Design the moving bracket that carries a thickness probe on the front of a robot's head. Heights are from the rest on which it lands, depths from the head plate's face.

- It bolts to a rail carriage 27 mm wide, whose front is 13 mm out. M3 threads, 3.5 mm deep, lie 10 mm either side at heights 22.5 and 37.5. The carriage's lower end is at 12.6.
- The rail behind is 12 mm wide and 8 mm deep and runs down to the rest.
- Two 7.94 mm rods with M4 threads in their tops hang below, 8 mm out and 13 mm either side.
- A fixed post stands 8 mm out, 21.5 mm to one side: 5 mm thick up to height 14, then 6.8 mm. A 9 mm spring round it presses down with up to 13.5 N.
- The bracket may rise 8 mm, and the post must stop it.
- Five a year, in damp air.

The carriage's face is upright and the rods need a level seat, so the bracket is an angle. It is milled from 6061-T6, lying on its back, and anodised against the damp.

The post's step at 14 mm has to stop it after 8 mm of travel, which makes the foot 6 mm thick. Its hole for the post is 5.8 mm: it slides on the 5 mm neck and is caught by the 6.8 mm step. The same foot takes the spring.

The upright is 5 mm thick, so an M3 x 8 screw gets 3 mm of the carriage's 3.5. The rods are held by M4 screws from above, whose heads end at 10 mm, under the carriage. A notch clears the rail by 1.5 mm at the sides and 2 mm in front. The foot runs out to 27 mm on the post's side and 18 on the other.

CAD program (build123d, mm):

```python
"""Rod slider. An angle on the probe's carriage; the rods hang from its foot, which rests on the shelf. x = 0 is the head plate's face."""

from itertools import product as grid
from build123d import *

GUIDE_X = -244
LINEAR_W = 12
LINEAR_H = 8
CARRIAGE_H = 13
CARRIAGE_W = 27
CARRIAGE_HOLES = list(grid((-10, 10), (-7.5, 7.5)))
YOKE_X = GUIDE_X - CARRIAGE_H
YOKE_T = 8
SPACER_L = 17
HEAD_X = YOKE_X - YOKE_T - SPACER_L
HEAD_T = 11
HEAD_FACE = HEAD_X - HEAD_T
ROD_X = -301
ROD_Y = (-13, 13)
PROBE_RAIL_L = 60
SLIDER_T, SLIDER_FOOT_T, SLIDER_H, SLIDER_Y = 5, 6, 42, (-18, 27)
SPRING_Y = 21.5
SPRING_POST_D = (5, 6.8)
CLEAR = {2.5: 2.9, 3: 3.4, 4: 4.5, 5: 5.5}
X, Y, Z = Vector(1, 0, 0), Vector(0, 1, 0), Vector(0, 0, 1)
DOWN = (Align.CENTER, Align.CENTER, Align.MAX)


def facing(point, way, across=None):
    """A place at point whose z axis looks along way."""
    return Location(Plane(origin=point, z_dir=way, x_dir=across or (Y if abs(Vector(way).normalized().X) > 0.9 else X)))


def block(xs, ys, zs, mode=Mode.ADD):
    with Locations((min(xs), min(ys), min(zs))):
        Box(*(max(v) - min(v) for v in (xs, ys, zs)), align=Align.MIN, mode=mode)


def about(size, middle=0):
    return middle - size / 2, middle + size / 2


def holes(points, way, d, depth):
    """Holes into a face that looks along way."""
    with Locations(*[facing(p, way) for p in points]):
        Cylinder(d / 2, depth, align=DOWN, mode=Mode.SUBTRACT)


back, rod = -CARRIAGE_H - SLIDER_T, ROD_X - HEAD_FACE
with BuildPart() as slider:
    with BuildSketch():
        with Locations((back, SLIDER_Y[0])):
            Rectangle(-back - 1, SLIDER_Y[1] - SLIDER_Y[0], align=Align.MIN)
        RectangleRounded(2 * LINEAR_H + 4, LINEAR_W + 3, 3.5, mode=Mode.SUBTRACT)
    extrude(amount=SLIDER_FOOT_T)
    block((back, -CARRIAGE_H), about(CARRIAGE_W), (0, SLIDER_H))
    fillet(slider.edges().filter_by(Axis.X).filter_by(lambda e: abs(e.center().Z - SLIDER_FOOT_T) < 0.01 and abs(abs(e.center().Y) - CARRIAGE_W / 2) < 0.01), 3.5)
    holes([(back, y, PROBE_RAIL_L / 2 + z) for y, z in CARRIAGE_HOLES], -X, CLEAR[3], SLIDER_T)
    holes([(rod, y, 0) for y in ROD_Y], -Z, CLEAR[4], SLIDER_FOOT_T)
    holes([(rod, SPRING_Y, 0)], -Z, SPRING_POST_D[0] + 0.8, SLIDER_FOOT_T)

result = slider.part
```
